Squeezing a trigger on a tile cutter's handle must pull a pawl out of its teeth, 245 mm away. Datum: x along the handle from its pivot, z up, y outward from the mid-plane on the near side.
- Pawl: 3.2 mm hole at x 68, z 8.5, in a plate from y 22 to 28.
- Trigger: 3.25 mm hole at x 313, z −30, in a cheek from y 18.5 to 22.5.
- Between them lies the 22 mm handle tube, on the x axis. Up to x 96 it sits in a socket 37 mm across.
- Carriage lugs pass the pawl from y 35.5 outward.
- The link goes in from outside. Push-on washers, 1.3 mm thick, for 3 mm wire, keep it on the inner side of both plates.
- It pulls with up to 30 N and turns about 15° in the hole at each end.
- Wet grit; 8,000 a year for this side.

One bent wire can be rod and both pivots at once, with no joints to assemble. It is 3 mm stainless spring wire (301), to suit the holes and washers and to stand the wet.

Each end is a hook that enters its plate from outside and stands 3.5 mm out on the inner side, enough for the washer. At the pawl the wire runs at y 33, so its outer surface at 34.5 stays 1 mm inside the passing lugs.

From there it slants in past the socket and follows the tube at y 14, with 1.5 mm between wire and tube. There it is out of the way of hands. It bends out again to reach the trigger.

This detour puts the wire up to 25 mm off the straight line between the holes. 30 N x 25 mm on a 3 mm wire gives about 290 MPa, which hard spring wire takes without stretching straight. All bends have the same 4.5 mm radius, so one bending tool makes them.

The part in CadQuery (millimetres):

```python
"""Near link. One for each pawl; it hooks into pawl and trigger from the side.

Here the near side lies at negative y: the brief's y with its sign turned.
"""

import cadquery as cq

PLATE_Y = 22
TRIGGER_Y = 18.5
LINK_END = (313, -30)
LINK_D = 3
PAWL_EYE = (68, 8.5)

LINK_R = 4.5
LINK = [(PAWL_EYE[0], PLATE_Y - 3.5, PAWL_EYE[1]), (PAWL_EYE[0], 33, PAWL_EYE[1]), (PAWL_EYE[0] + 14, 33, PAWL_EYE[1]), (112, 14, 0), (278, 14, 0),
        (297, 28, LINK_END[1]), (LINK_END[0], 28, LINK_END[1]), (LINK_END[0], TRIGGER_Y - 3.5, LINK_END[1])]


def link_points(side):
    return [cq.Vector(x, side * y, z) for x, y, z in LINK]


side = -1

points = link_points(side)
path = cq.Wire.makePolygon(points).fillet(LINK_R)

result = (
    cq.Workplane("XZ", origin=points[0])
    .circle(LINK_D / 2)
    .sweep(path, transition="transformed")
)
```
